Where a robot's hose conduit reaches the arm, it must be held to the first joint's housing, which turns ±175° and takes the conduit's end with it.

Datum: the middle of the conduit's end face, 66.5 mm from the joint's vertical axis. From the robot's body the conduit runs round the housing toward that point, climbing at 28° and closing in on the axis by 10°. It measures 21 mm outside, with corrugations 1 mm deep at a 4 mm pitch. The housing is a plain cast cylinder of 104 mm diameter from 23.5 mm below the datum to 45.5 mm above, free for 90° to each side. Beyond both ends it flares, through a 6 mm radius and then at 45°, to 116 mm. It must not be drilled.

A separate cap closes over the conduit's outer half. It is 20 mm long and 42 mm wide, with two 3.3 mm holes 33 mm apart at half its length. A spring reel pulls the conduit back with 15 N. A cloth sleeve covers everything. We need 60 a year.

The conduit leaves at a compound angle from a round housing, so its seat stands askew on the curved face that meets the housing. That is easy to print in PA12 and awkward to machine. Dyed black, it matches the conduit.

Since the housing may not be drilled, the part sits on a curved saddle for bonding: 3 mm thick, 44 mm high and 52° round, with room for a 0.05 mm glue line. That is about 2,000 mm² for a pull of 15 N.

From the saddle grows a block 20 mm long and 42 mm wide, cut to half the conduit's shape. Its bore is 21.3 mm, and four ribs, 1 mm high at 4 mm pitch, lie in the corrugations. The conduit is therefore held by shape and needn't be squeezed. Two 2.3 mm pilot holes, 13 mm deep, take tapping screws through the cap. The block's corners are rounded to 3 mm to spare the cloth.

The block's lowest corner, where the conduit comes in, hangs 5 mm below the saddle, beside the housing's flare. With its back at one radius all the way down, the block would clear the flare by only 0.3 mm there. Bonded 0.4 mm too low, the clamp would ride on the flare and stand off its glue. Below the saddle the block is therefore cut back by 1 mm, which leaves 1.1 mm. The first to touch is then the saddle's own lower edge, at 1.3 mm too low, and a pencil line on the housing keeps the clamp within that.

The model, in CadQuery:

```python
"""Conduit clamp. The inner half, on a saddle that is bonded to the first joint's housing under the sleeve.
It is drawn in its place on the robot, with z up: the joint's axis stands at ARM_AT, and the brief's datum is CONDUIT_END."""

import cadquery as cq

CONDUIT_D = 21
CONDUIT_RIB = (1, 4)
CONDUIT_END, CONDUIT_WAY, CONDUIT_GRIP, SADDLE = (96, -127, 985), (0.87, -0.15, 0.47), (20, 21, 4), (3, 218, 52, 962, 1006)  # grip: the clamp's length and half width, and the thickness of the cap's ears; saddle: its wall, from an angle, how far round, from and to what height
ARM_AT = (120, -65)
GLUE = 0.05
WAIST = 104


def disc(d, z0, z1, at=(0, 0)):
    return cq.Workplane("XY", origin=(*at, z0)).circle(d / 2).extrude(z1 - z0)


def grip_place():
    """At the conduit's end: z along it, x away from the first joint's axis."""
    way, out = cq.Vector(*CONDUIT_WAY).normalized(), cq.Vector(*CONDUIT_END[:2], 0) - cq.Vector(*ARM_AT, 0)
    return cq.Plane(CONDUIT_END, out - way * out.dot(way), way)


def grip_seat():
    """The conduit's seat: four ribs lie in its corrugations."""
    (high, pitch), length, bore = CONDUIT_RIB, CONDUIT_GRIP[0], CONDUIT_D + 0.3
    ribs = [(d, -pitch * k + dz) for k in range(1, 5) for d, dz in ((bore, 0.7), (bore - 2 * high, 0.7), (bore - 2 * high, -0.7), (bore, -0.7))]
    seat = [(0, 12), (bore, 12), *ribs, (bore, -length - 20), (0, -length - 20)]
    place = grip_place()
    section = cq.Plane(CONDUIT_END, place.xDir, place.yDir * -1)
    return cq.Workplane(section).polyline([(d / 2, z) for d, z in seat]).close().revolve(360, (0, 0), (0, 1))


(wall, start, angle, z0, z1), (length, half, _), bore = SADDLE, CONDUIT_GRIP, WAIST + 2 * GLUE
place = grip_place()
joint_face = cq.Plane(CONDUIT_END, place.yDir, place.xDir)

saddle = (
    cq.Workplane("XZ", origin=(*ARM_AT, z0))
    .moveTo(bore / 2, 0)
    .rect(wall, z1 - z0, centered=False)
    .revolve(angle, (0, 0), (0, 1))
    .rotate((*ARM_AT, 0), (*ARM_AT, 1), start)
)

clamp = (
    cq.Workplane(joint_face)
    .center(0, -length / 2)
    .rect(2 * half, length)
    .extrude(-24)
    .edges(cq.selectors.ParallelDirSelector(place.xDir))
    .fillet(3)
    .cut(disc(bore + 2 * wall - 1, z0 - 20, z1 + 20, ARM_AT))
    .cut(disc(bore + 2 * wall + 1, z0 - 20, z0, ARM_AT))  # below the saddle, 1 mm further back from the housing's flare
    .union(saddle)
    .cut(grip_seat())
)

screws = (
    cq.Workplane(joint_face)
    .pushPoints([(y, -length / 2) for y in (4.5 - half, half - 4.5)])
    .circle(2.3 / 2)
    .extrude(-13)
)

result = clamp.cut(screws)
```
